- Job: hold the four motors of a racing quadcopter on the ends of its arms, and stop the arms from swaying. Alone, an arm moves about 1 mm sideways per newton.
- Datum: craft centre at the motors' mounting faces, z up, in mm.
- Motors: axes at (±81, ±71), each with two M3 holes on a 16 circle and two on a 19 circle, at 45° to the arm. Threads are 3 deep with coils above. Screws come from below with 7 wide washers.
- Arms: blades 4 thick, 40° from the x axis. Under each motor the top edge is at z -7.4, with an M3 cross hole on the motor's axis at z -16.4.
- Outboard, each arm has a horn 12.7 from the motor's axis.
- Loads: 14 N upward and 0.11 N m of torque from each motor, plus side blows at the arm ends.
- Needed: 100 a year, without tooling.

Arms this limp sideways need tying to each other. Four separate mounts with bolted braces would add eight joints, so mounts and braces are one sintered PA12 print, about 189 x 169 mm. It is built pads down, which puts all four motor faces in one layer.

- **Braces:** 4.6 mm wide and 3.6 mm high, flush with the pads and blended into them.
- **Mounts:** 9 mm deep. An M3 x 12 screw with a 0.5 mm washer then engages 2.5 mm of the 3 mm thread and stays clear of the coils. Slots 3.2 mm wide cover both hole circles. The lobes end 10.9 mm out along the arm, short of the horn.
- **Ears:** two of 2.5 mm stand astride the arm and take its cross bolt. Their necks are only 3.8 mm wide, to let the washers on the 16 mm circle sit beside them, and a gusset stiffens each neck. The screws on that circle rise at the outer ends of their slots, past the 7 mm wide ears, and slide in before they meet the thread. Their washers then clear the necks by 0.26 mm. Necks of 4.2 mm would leave only 0.06 mm, which is less than a sintered print holds.
- **Groove:** 4.2 mm wide, with a lead-in between the ears.

CAD program (CadQuery, mm):

```python
"""Motor ring. Four motor mounts and the four braces between them, flush on top and printed as one."""

import cadquery as cq

M3_HOLE = 3.2
FIT = 0.1  # play a side between two prints that bolts draw together
EDGE = 0.4  # lead-in of the arm's groove
HOLE_EDGE = 0.3  # lead-in of the ears' holes
BLEND = 0.6  # on rounded edges
MOTOR_X, MOTOR_Y = 81, 71
ARM_ANGLE = 40  # from the cross axis
FORK_W = 9.2  # over both ears
ARM_T = 4
ARM_SEAT = -7.4  # the top edge under the motor mount
ARM_KEEL = -24
MOUNT_H = 9
MOTOR_CROSS = (16, 19)  # M3 pattern of 22xx motors
LOBE_R, LOBE_BLEND = 4.2, 3
SHAFT_WINDOW = (10, 5.2, 2)  # length, width, corner
EAR_R, EAR_Z, EAR_NECK = 3.5, -16.4, 3.8  # the neck stays 0.26 clear of the washers on the inner circle
GUSSET_OUT, GUSSET_H = 2.4, 4  # under the pad, against each ear's neck
BRACE_W, BRACE_H, BRACE_BLEND = 4.6, 3.6, 2


def arm_place(part):
    """Moves a part from the origin to a motor's axis at its pad, with x outward along the arm."""
    return part.rotate((0, 0, 0), (0, 0, 1), ARM_ANGLE).translate((MOTOR_X, MOTOR_Y, 0))


def motor_pad(thickness):
    """A motor mount's four lobes, down from the origin."""
    length, width = MOTOR_CROSS[1] + 2 * LOBE_R, 2 * LOBE_R
    crossing = cq.selectors.BoxSelector((-width * 0.75, -width * 0.75, -thickness), (width * 0.75, width * 0.75, 0))
    return (
        cq.Workplane("XY")
        .slot2D(length, width, 45)
        .extrude(-thickness)
        .union(cq.Workplane("XY").slot2D(length, width, -45).extrude(-thickness))
        .edges("|Z")
        .edges(crossing)
        .fillet(LOBE_BLEND)
    )


def mount_ears():
    """Two round ears that straddle the arm, on slim necks between the motor screws' washers."""
    ears = (
        cq.Workplane("XZ")
        .moveTo(0, (EAR_Z - MOUNT_H) / 2)
        .rect(EAR_NECK, -EAR_Z - MOUNT_H)
        .extrude(FORK_W / 2, both=True)
        .moveTo(0, EAR_Z)
        .circle(EAR_R)
        .extrude(FORK_W / 2, both=True)
        .cut(cq.Workplane("XZ").moveTo(0, EAR_Z).circle(M3_HOLE / 2).extrude(FORK_W, both=True))
        .edges("%CIRCLE")
        .edges(cq.selectors.RadiusNthSelector(0))
        .chamfer(HOLE_EDGE)
    )
    gusset = (
        cq.Workplane("YZ")
        .polyline([(FORK_W / 2, -MOUNT_H), (FORK_W / 2, -MOUNT_H - GUSSET_H), (FORK_W / 2 + GUSSET_OUT, -MOUNT_H)])
        .close()
        .extrude(EAR_NECK / 2, both=True)
    )
    return ears.union(gusset).union(gusset.mirror("XZ"))


inner, outer = MOTOR_CROSS[0] / 2, MOTOR_CROSS[1] / 2

# one quarter: a mount and two half braces
ring = (
    cq.Workplane("XY")
    .moveTo(MOTOR_X / 2, MOTOR_Y)
    .rect(MOTOR_X, BRACE_W)
    .extrude(-BRACE_H)
    .moveTo(MOTOR_X, MOTOR_Y / 2)
    .rect(BRACE_W, MOTOR_Y)
    .extrude(-BRACE_H)
    .union(arm_place(motor_pad(BRACE_H)))
)
roots = [
    ring.edges("|Z").edges(cq.selectors.NearestToPointSelector((x, y, -BRACE_H / 2))).val()
    for side in (-BRACE_W / 2, BRACE_W / 2)
    for x, y in ((MOTOR_X - outer - LOBE_R, MOTOR_Y + side), (MOTOR_X + side, MOTOR_Y - outer - LOBE_R))
]
ring = ring.newObject(roots).fillet(BRACE_BLEND)
ring = ring.faces(">Z").edges().filter(lambda e: min(e.Center().x, e.Center().y) > BRACE_W).fillet(BLEND)
ring = ring.union(arm_place(motor_pad(MOUNT_H - BRACE_H).translate((0, 0, -BRACE_H))))
ring = ring.union(arm_place(mount_ears()))

# the groove for the arm, with a lead-in between the ears
groove = (
    cq.Workplane("YZ")
    .moveTo(0, ARM_SEAT + ARM_KEEL / 2)
    .rect(ARM_T + 2 * FIT, -ARM_KEEL)
    .extrude(2 * outer, both=True)
    .moveTo(0, EAR_Z - EAR_R)
    .polygon(4, ARM_T + 2 * (FIT + EDGE))
    .extrude(2 * outer, both=True)
)
window = cq.Workplane("XY").rect(*SHAFT_WINDOW[:2]).extrude(-MOUNT_H).edges("|Z").fillet(SHAFT_WINDOW[2])
slots = (
    cq.Workplane("XY")
    .polarArray((inner + outer) / 2, 45, 360, 4)
    .slot2D(outer - inner + M3_HOLE, M3_HOLE)
    .extrude(-MOUNT_H)
)
ring = ring.cut(arm_place(groove)).cut(arm_place(window)).cut(arm_place(slots))

result = ring.mirror("YZ", union=True).mirror("XZ", union=True)
```
